This is the rear half of a small tilting camera's housing on a toy quadcopter, 200,000 a year, measured from the middle of the tilt axis with x left, y up and z forward. It meets the front half at z 1.9 on an outline of 16.9 x 17.8 with corners cut by 2.8, where 1.1 pilot holes wait at (−5, 5.6) and (5, −5.6), and the sensor's flex leaves straight back; on the left a 1.95 square key, 2.0 long, with crush ribs 2.1 across, brings up to 9 mN·m from x 8.45. On the right a 3.2 bearing spans x −8.95 to −10.95, beside a recess 1.0 deep that reaches 2.8 to 8.3 behind the axis and 6.3 above and below it, which must limit the tilt to 4° beyond level and straight down; the parts behind allow a swept radius of about 12.

A cup in ABS, moulded with 1.2 walls, carries the right journal, the stop peg and the drive's socket in one piece. The mould parts through the journal's axis, so only the square socket and the stop peg need slides.

The journal is 3.0 across and runs through the whole bearing. The peg is 2.6 across and 1.3 long, 6.6 from the axis, at 45° below and behind: half way through the 90° it points straight back, so the recess's two ends stop it alike. Those ends are level and meet it at 49°, so its lever is 6.6 x cos 49° = 4.3, and at 9 mN·m it takes 9 / 4.3 = 2.1 N.

The rear edge is bevelled. A square edge would sweep 11.4; the bevel brings it to 10.9, which leaves about 1 to the parts behind. Two wells from behind let screws reach the front half's pilot holes, with 1.0 under their heads. An opening of 5.5 x 4 passes the flex.

The model, in CadQuery:

```python
"""Camera back. Rear half of the housing, with the journal and the stop peg on the right, and a square socket for the gear on the left."""

from math import cos, radians, sin, tan
import cadquery as cq

WALL = 1.0
GAP = 0.2  # seams and slides
RIB_DRAFT = 0.6
CLEAR_D = 1.6
WELL_D = 3.2
NOTCH_X = 8.95
JOURNAL_D = 3
CAMERA_W, CAMERA_H, CAMERA_CORNER, CAMERA_WALL = 16.9, 17.8, 2.8, 1.2
KEY = 2.0  # square drive of the gear
BEARING_X = NOTCH_X + 2 * WALL  # the right cheek is doubled, and runs on unbroken behind the stop peg's recess
STOP_R = 6.6
STOP_D = 2.6
STOP_L = 1.3
CAMERA_BACK = -7.3
CAMERA_SEAM = 1.9
CAMERA_SCREWS = [(-5.0, 5.6), (5.0, -5.6)]
FLEX_HOLE = (5.5, 4)
TILT = 90


def polar(r, angle, centre=(0, 0)):
    return centre[0] + r * cos(radians(angle)), centre[1] + r * sin(radians(angle))


def span(middle, size):
    return middle - size / 2, middle + size / 2


def block(x, y, z, draft=0.0, r=0.0):
    """A block between two x and two y at the first z, drafted inward toward the second z, with corners of radius r."""
    lean = abs(z[1] - z[0]) * tan(radians(draft))
    sections = []
    for level, less in zip(z, (0, lean)):
        sketch = cq.Sketch().rect(abs(x[1] - x[0]) - 2 * less, abs(y[1] - y[0]) - 2 * less)
        if r:
            sketch = sketch.vertices().fillet(r - less).reset()
        sections.append(sketch.moved(cq.Location((sum(x) / 2, sum(y) / 2, level))))
    return cq.Workplane("XY").placeSketch(*sections).loft(ruled=True)


def rod(y, z, x, d):
    """A cylinder along x."""
    return cq.Workplane("YZ", origin=(min(x), y, z)).circle(d / 2).extrude(abs(x[1] - x[0]))


def well(at, seat, mouth):
    """The counterbore for a screw's head, from its mouth down to the seat, and the clearance hole beyond."""
    way, r = (1 if seat > mouth else -1), WELL_D / 2
    wide = r + abs(seat - mouth) * tan(radians(RIB_DRAFT))
    end = seat + way * (WALL + 0.1)
    return (
        cq.Workplane("XZ")
        .polyline([(0, mouth), (wide, mouth), (r, seat), (CLEAR_D / 2, seat), (CLEAR_D / 2, end), (0, end)])
        .close()
        .revolve(360, (0, 0, 0), (0, 1, 0))
        .translate((*at, 0))
    )


STOP_AT = polar(STOP_R, 180 + TILT / 2)  # on the camera: below and behind the pivot


def camera_section(z, inset=0.0, corner=CAMERA_CORNER):
    x, y, c = CAMERA_W / 2 - inset, CAMERA_H / 2 - inset, corner - 0.59 * inset
    points = [(x, y - c), (x - c, y), (c - x, y), (-x, y - c), (-x, c - y), (c - x, -y), (x - c, -y), (x, c - y)]
    return cq.Wire.makePolygon([cq.Vector(u, v, z) for u, v in points], close=True)


def camera_back(inset=0.0):
    lean, edge = 0.12, 0.9
    sections = [
        camera_section(CAMERA_BACK + inset, inset + lean + edge - 0.55 * inset),
        camera_section(CAMERA_BACK + edge + 0.42 * inset, inset + lean),
        camera_section(0, inset),
        camera_section(CAMERA_SEAM + inset, inset),
    ]
    return cq.Workplane(obj=cq.Solid.makeLoft(sections, True))


def corner_boss(at, z, d):
    """A boss that runs into the housing's cut corner."""
    return (
        block((-d / 2, 8), span(0, d), z, -RIB_DRAFT, d / 2 - 0.1)
        .rotate((0, 0, 0), (0, 0, 1), 135 if at[0] < 0 else -45)
        .translate((*at, 0))
    )


def key_socket():
    return block((CAMERA_W / 2 - 2.2, 2 * CAMERA_W), span(0, KEY), span(0, KEY))


inside = block((CAMERA_W / 2 - 1.8, CAMERA_W), (-2.1, 2.1), (CAMERA_SEAM, CAMERA_BACK), -RIB_DRAFT)
for at in CAMERA_SCREWS:
    inside = inside.union(corner_boss(at, (CAMERA_SEAM, CAMERA_BACK), WELL_D + 2.2 * WALL))
inside = inside.intersect(camera_back(WALL / 2))

back = camera_back().cut(camera_back(CAMERA_WALL)).union(inside)
for at in CAMERA_SCREWS:
    back = back.cut(well(at, CAMERA_SEAM - WALL, CAMERA_BACK - 0.1))
back = back.cut(block(*[span(0, size) for size in FLEX_HOLE], (CAMERA_BACK - 0.1, CAMERA_BACK + CAMERA_WALL + 0.1), r=0.4))
back = back.cut(key_socket())

journal = rod(0, 0, (WALL / 2 - CAMERA_W / 2, -BEARING_X - GAP), JOURNAL_D)
stop = rod(*STOP_AT, (WALL / 2 - CAMERA_W / 2, -CAMERA_W / 2 - STOP_L), STOP_D)
for peg in (journal, stop):
    back = back.union(peg.faces("<X").edges().chamfer(GAP))

result = back
```
